The charging socket of a pool robot sits at its stern, a few centimetres above the water. This part keeps water and dirt out of it while the robot swims.

Measured from the socket's front face and axis:
- The socket's face is 13 mm across. Its bore is 6.3 mm and 10 mm deep, with a 2 mm centre pin that begins 1 mm inside.
- A fixing boss stands 24 mm to one side, its top level with the socket's face. It takes a 2.9 mm screw with a 5.5 mm head.
- The owner opens and shuts it with wet fingers. It must not get lost while the robot charges, and must swing at least 90° out of the plug's way.
- Full sun, chlorinated splashes; 20,000 a year.

Plug, lid and tether can be one piece if the material both seals and bends, so this is silicone, compression moulded. It also stands sun and chlorine.

The plug is a hollow sleeve that reaches 5 mm into the bore. It is 6.8 mm across in a 6.3 mm bore, so the rubber is squeezed by 0.25 mm all round, and its tapered tip finds the hole. The hollow is at least 3 mm wide and clears the 2 mm pin.

A disc 16 mm across covers the whole face of the socket. On it stands a grip 10 mm long, which fingers can pinch.

A strap 5 mm wide and 1.2 mm thick runs 24 mm to an eye on the boss. It is thin enough to fold back through 90°. The eye is 2.5 mm thick with a 3 mm hole, so the screw's head holds it without cutting through.

CAD program (CadQuery, mm):

```python
"""Socket cap."""

import math
import cadquery as cq

WALL = 2.5
RIB_DRAFT = 0.6  # degrees on ribs, bosses and bores
HEAD_ROOM = 8
STRAP = (24, 5, 1.2)


def lean(height, degrees):
    return abs(height) * math.tan(math.radians(degrees))


cap = (
    cq.Workplane("XZ")
    .polyline([(1.6, -5), (2.8, -5), (3.4, -4), (3.4, 0), (8, 0), (8, 2), (7.5, 2.5), (0, 2.5), (0, 0), (1.5, 0)])
    .close()
    .revolve(360, (0, 0, 0), (0, 1, 0))
)

more = 2 * lean(5, 2)
grip = (
    cq.Workplane("XY", origin=(0, 0, 2))
    .rect(10 + more, 1.8 + more)
    .workplane(offset=5)
    .rect(10, 1.8)
    .loft(ruled=True)
)
cap = cap.union(grip)

long, wide, thick = STRAP
strap = cq.Workplane("XY", origin=(-long, 0, 0)).box(long - 7, wide, thick, centered=(False, True, False))
head = (
    cq.Workplane("XZ", origin=(-long, 0, 0))
    .polyline([(0, 0), (HEAD_ROOM / 2 + lean(WALL, RIB_DRAFT), 0), (HEAD_ROOM / 2, WALL), (0, WALL)])
    .close()
    .revolve(360, (0, 0, 0), (0, 1, 0))
)
cap = cap.union(strap).union(head)  # a strap keeps it while the robot charges
cap = cap.cut(cq.Workplane("XY", origin=(-long, 0, 0)).circle(3 / 2).extrude(WALL))

result = cap
```
